Three of these pins tie the two frame plates of a breaker's mechanism together, and each serves as a pivot. The plates are 1.5 mm thick, their inner faces must stay 26.6 mm apart, and their holes are 3.2 mm. Between them turn levers 2 mm thick with 4.0 mm bores, kept at mid-length by loose spacers or a hub, bored 4.0 or 4.1 mm.

The highest load is about 170 N, at mid-length. The joint must not loosen over thousands of switching shocks, and it is never taken apart. At 30,000 breakers a year, 90,000 pins are needed.

The pin has to set a distance as well as carry a pivot, so I give it shoulders. The middle is 3.9 mm in diameter and 26.6 mm long, and the plates seat against its ends. Tails of 3.1 mm pass through the plates and are riveted to flat heads 4.8 mm wide and 0.8 mm high. Screws or clips would add pieces and could shake loose.

With 170 N at mid-length, and the ends taken as free to tilt, the bending moment is 170 × 26.6 / 4 = 1130 N mm. That is about 190 MPa in the 3.9 mm section, which cold-worked C10C wire carries. The same soft grade lets the tails be extruded in the header and riveted later without cracking. The pins are zinc plated before they are fitted. The 0.1 mm difference from the bores lets the levers turn freely.

The model, in FreeCAD:

```python
"""Frame pin."""

import FreeCAD as App
import Part
from FreeCAD import Vector

STEEL_T = 1.5
PIN_HOLE = 4
RIVET_HOLE_D = 3.2
PLAY = 0.1
HEAD_H = 0.8
FRAME_Z = 13.3


def pin(*steps, z=0):
    """Round steps (diameter, length), one on another from z upward."""
    stack = []
    for d, length in steps:
        stack.append(Part.makeCylinder(d / 2, length, Vector(0, 0, z)))
        z += length
    return stack[0].multiFuse(stack[1:]).removeSplitter()


def tail(hole, grip, riveted):
    """Steps of a rivet's tail through a sheet: with its flat head, or as long as the head's metal needs."""
    d = hole - PLAY
    return [(d, grip), (1.5 * hole, HEAD_H)] if riveted else [(d, grip + HEAD_H * (1.5 * hole / d) ** 2)]


riveted = True
hole = PIN_HOLE
length = 2 * FRAME_Z

end = tail(RIVET_HOLE_D, STEEL_T, riveted)

result = pin(*end[::-1], (hole - PLAY, length), *end, z=-length / 2 - sum(step[1] for step in end))
Part.show(result)
```
